- Drives the rotor gear of a toy drone from a small motor, at 4.5 to 1.
- Mating gear: acetal, 45 teeth, module 0.3, 20° pressure angle, profile shift -0.4, thinned by 0.07 mm for backlash. Its axis is 8.25 mm away.
- Datum for heights: the motor's front face. The gear's teeth lie 0.6 to 2.2 mm below it.
- Motor shaft: 0.8 mm, knurled, 2.5 mm long. A boss round it stands 0.4 mm down from the face, and the housing's floor is 2.8 mm down.
- Torque 0.8 mN m, peak 1.25; up to 50,000 rpm. It must not slip on the shaft.
- Runs dry beside a warm motor. Noise matters.
- 800,000 a year, put on with a hand press.

The ratio gives 10 teeth. So few would be undercut at the root, so the profile is shifted by +0.4, which also cancels the gear's -0.4 and keeps the 8.25 mm centres. The tips narrow to about 0.09 mm. That is why no backlash is taken here: the gear has it all.

The flanks as drawn fall short on noise. Each is a single arc, up to 0.014 mm off the involute, so the gear's speed ripples with every tooth. The mould must be cut to the true involute, with the same root and tip diameters.

PA6 is tough enough for such small teeth, and it runs better against acetal than acetal would against itself. The peak load is only 1.25/1.5 = 0.8 N at the pitch circle.

The pinion is 1.7 mm long, from 0.5 to 2.2 mm below the motor's face. It covers the gear's full width, clears the boss by 0.1 mm and leaves 0.6 mm over the floor for the gate's scar.

The bore is 0.77 mm on a 0.8 mm knurl, so it grips without glue. About 0.8 mm of wall stands between bore and tooth root. A countersink on the motor's side starts it straight in the press.

The part in build123d (millimetres):

```python
"""Pinion. z = 0 is its end away from the motor, 2.2 mm below the motor's front face; +z points to the motor."""

import math
from build123d import *

MODULE = 0.3
PINION_TEETH = 10
SHIFT = 0.4
DEDENDUM = 1.4
PINION_W = 1.7
PINION_BORE = 0.77


def gear_outline(teeth, shift, backlash=0.0):
    """Teeth of 20 degrees; the first one stands on +x. Each flank is one arc, within 0.015 mm of the involute."""
    pressure, pitch = math.radians(20), MODULE * teeth / 2
    base, tip, root = pitch * math.cos(pressure), pitch + MODULE * (1 + shift), pitch - MODULE * (DEDENDUM - shift)
    involute = lambda a: math.tan(a) - a
    half = lambda r: (MODULE * (math.pi / 2 + 2 * shift * math.tan(pressure)) - backlash) / (2 * pitch) + involute(pressure) - involute(math.acos(min(base / r, 1)))
    polar = lambda r, a: Vector(r * math.cos(a), r * math.sin(a))
    radii, step, edges = (root, (max(root, base) + tip) / 2, tip), 2 * math.pi / teeth, []
    for k in range(teeth):
        rise, fall = [polar(r, k * step - half(r)) for r in radii], [polar(r, k * step + half(r)) for r in reversed(radii)]
        edges += [Edge.make_three_point_arc(*rise), Edge.make_line(rise[-1], fall[0]), Edge.make_three_point_arc(*fall),
                  Edge.make_line(fall[-1], polar(root, (k + 1) * step - half(root)))]
    return Face(Wire(edges))


with BuildPart() as pinion:
    with BuildSketch():
        add(gear_outline(PINION_TEETH, SHIFT))
    extrude(amount=PINION_W)
    with Locations((0, 0, PINION_W)):
        CounterSinkHole(PINION_BORE / 2, PINION_BORE / 2 + 0.12, counter_sink_angle=60)

result = pinion.part
```
